- Suspends a 3 t hand hoist from a beam clamp or trolley, and swivels.
- Datum: centre of the bowl, y toward the shank.
- Must take a 25 mm bar past its open latch.
- Shank: passes a crosshead from y = 72 to 89 mm with a hole 18.5 mm at its narrowest. An M18 × 1.5 nut engages from 79 to 97 mm, locked by a 4 mm cross pin at 93 mm.
- Latch: pivots at (8, 45) on a 4.2 mm sleeve. Its spring coils leave 3.6 mm between them for a lug.
- Beyond y = 54 mm the hoist's body begins, with only a 42 mm gap at its rim.
- Load 29.4 kN, proof 44.1 kN without permanent set. It should bend open before it breaks.
- Outdoor damp at times. 8,000 a year.

A hook should open visibly when overloaded, so it is drop forged in 42CrMo4 and tempered, with the grain following the bend.

The bowl is 47 mm across and leaves a 28 mm throat with the latch open. The side of the bowl works hardest: the load passes 38 mm from the middle of that section, which makes 1.1 kN m. There the section is 29.5 mm deep and 34 mm thick, and it thins toward the tip, where the moment falls away. The proof load has to confirm it.

The parting is flat, with 7 degrees of draft. The latch lug, 3.5 mm thick, is forged on and drilled 4.4 mm for the sleeve. The spring coils leave it only 0.1 mm, which forging alone does not hold, so the lug is coined to 3.5 mm at most before it is drilled.

A turned collar of 25 mm runs up to a shoulder at y = 71 mm, narrow enough to turn between the plates. Above it the M18 × 1.5 shank is 26 mm long. Its tension is 29.4 kN / 216 mm² = 136 MPa. The cross hole lies near its end, beyond most of the engaged thread.

The model, in FreeCAD:

```python
"""Top hook."""

import FreeCAD as App
import Part
from FreeCAD import Vector
from math import radians, tan

HOOK_ROWS = [
    ((7, 54), (-10, 54), 19, 0), ((4, 47), (-15, 48), 21, 0), ((0, 38), (-26, 41), 26, 0.2),
    ((-5, 29), (-36, 34), 31, 0.3), ((-18, 14), (-48.5, 18), 34, 0.3), ((-23.5, 0), (-53, 0), 34, 0.3),
    ((-20.5, -12), (-46, -27), 34, 0.3), ((-12, -20.5), (-26.5, -46), 34, 0.3), ((0, -23.5), (0, -50.5), 32, 0.3),
    ((12, -20.5), (23.5, -41), 29, 0.3), ((21, -11), (38, -21), 24, 0.3), ((23.5, 3), (41.5, 0), 19, 0.2),
    ((26, 12.5), (41, 9), 14, 0.1), ((30.5, 20), (42, 16), 12, 0), ((36, 26.5), (44.5, 21.5), 10, 0),
    ((39, 28.5), (45, 24.5), 7.5, 0), ((41, 29), (44, 27), 3.5, 0)]
HOOK_DRAFT = 7
TOP_HOOK = (1, 71)
SHANK_D = 18
COLLAR_D = 25
HOOK_NUT_H = 8
CROSS_PIN = 4
HOOK_PLAY = 1
HEAD_BELOW = 10
HEAD_ABOVE = 7
SHANK_L = HOOK_PLAY + HEAD_BELOW + HEAD_ABOVE + HOOK_NUT_H
LATCH_BACK = 5
LATCH_EAR = 3.8
LATCH_LUG = 3.5
SLEEVE_HOLE = 4.4


def steps(z, *lengths):
    """Outline (r, z) of a shaft from z on; each length is: diameter, where it ends, and chamfers at its start and end."""
    points = []
    for d, end, *edges in lengths:
        first, last = edges or (0, 0)
        points += [(d / 2 - first, z), (d / 2, z + first), (d / 2, end - last), (d / 2 - last, end)]
        z = end
    return list(dict.fromkeys(points))


def turned(outline):
    """Solid of the outline (r, y), turned about the Y axis."""
    points = [(0, outline[0][1]), *outline, (0, outline[-1][1])]
    points = [Vector(r, y, 0) for r, y in points]
    face = Part.Face(Part.makePolygon(points + points[:1]))
    return face.revolve(Vector(0, 0, 0), Vector(0, 1, 0), 360)


def spline(points, tangents, parameters):
    """Cubic spline through the points at the parameters, with the tangents as its end derivatives."""
    t = parameters
    poles = [points[0], points[0] + tangents[0] * ((t[1] - t[0]) / 3), *points[1:-1],
             points[-1] - tangents[1] * ((t[-1] - t[-2]) / 3), points[-1]]
    k = [t[0], *t, t[-1]]
    # the poles settle quickly, as each point depends mostly on its own pole
    for _ in range(60):
        for i in range(1, len(points) - 1):
            before = (k[i + 2] - k[i + 1]) ** 2 / ((k[i + 2] - k[i]) * (k[i + 2] - k[i - 1]))
            after = (k[i + 1] - k[i]) ** 2 / ((k[i + 2] - k[i]) * (k[i + 3] - k[i]))
            poles[i + 1] = (points[i] - poles[i] * before - poles[i + 2] * after) * (1 / (1 - before - after))
    curve = Part.BSplineCurve()
    curve.buildFromPolesMultsKnots(poles, [4] + [1] * (len(t) - 2) + [4], t, False, 3)
    return curve


def latch_pivot(size):
    return 8 * size, 45 * size


def hook_half(size):
    """The forged body and its latch lug, above the parting."""
    sections = []
    for inner, outer, thick, step in HOOK_ROWS:
        a, b = Vector(*inner, 0) * size, Vector(*outer, 0) * size
        heights = ((0, 0), (0.07, 0.55 + step / 3), (0.24, 0.88 + 0.4 * step), (0.42, 1 - step / 3), (0.56, 1 - 0.8 * step), (0.76, 0.88 - 0.6 * step), (0.93, 0.55), (1, 0))
        draft = [((b - a).normalize() * tan(radians(HOOK_DRAFT)) + Vector(0, 0, way)) * (thick / 5) for way in (1, -1)]
        arch = spline([a + (b - a) * u + Vector(0, 0, h * thick / 2) for u, h in heights], draft, [0, 1.5, 2.8, 3.8, 4.6, 5.6, 6.7, 8])
        sections.append(Part.Wire([arch.toShape(), Part.LineSegment(b, a).toShape()]))
    forged = Part.makeLoft(sections, True, False, False, 8)

    x, y = latch_pivot(size)
    height = LATCH_LUG / 2
    top = LATCH_EAR - height * tan(radians(HOOK_DRAFT))
    eye = Part.makeCone(LATCH_EAR, top, height, Vector(x, y, 0), Vector(0, 0, 1), 180)
    eye = eye.rotated(Vector(x, y, 0), Vector(0, 0, 1), -90)
    # the root of the lug ends inside the forged body
    root = [Vector(x - 12, y + dy, z) for dy, z in ((-LATCH_EAR, 0), (LATCH_EAR, 0), (top, height), (-top, height))]
    root = Part.Face(Part.makePolygon(root + root[:1])).extrude(Vector(12, 0, 0))
    return forged, eye.fuse(root).removeSplitter()


def hook_shank(size, shoulder):
    collar = latch_pivot(size)[1] + LATCH_BACK + 0.5
    return [(COLLAR_D / 2 - 7.5, collar - 2), *steps(collar, (COLLAR_D, shoulder, 3, 0), (SHANK_D, shoulder + SHANK_L, 0, 1))]


def hook(size, shoulder):
    forged, lug = [half.fuse(half.mirror(Vector(0, 0, 0), Vector(0, 0, 1))).removeSplitter() for half in hook_half(size)]
    body = forged.fuse(lug).removeSplitter()
    body = body.fuse(turned(hook_shank(size, shoulder))).removeSplitter()
    x, y = latch_pivot(size)
    sleeve_hole = Part.makeCylinder(SLEEVE_HOLE / 2, 2 * COLLAR_D, Vector(x, y, -COLLAR_D))
    pin_hole = Part.makeCylinder(CROSS_PIN / 2, 2 * SHANK_D, Vector(-SHANK_D, shoulder + SHANK_L - HOOK_NUT_H / 2, 0), Vector(1, 0, 0))
    return body.cut(sleeve_hole).cut(pin_hole)


result = hook(*TOP_HOOK)
Part.show(result)
```
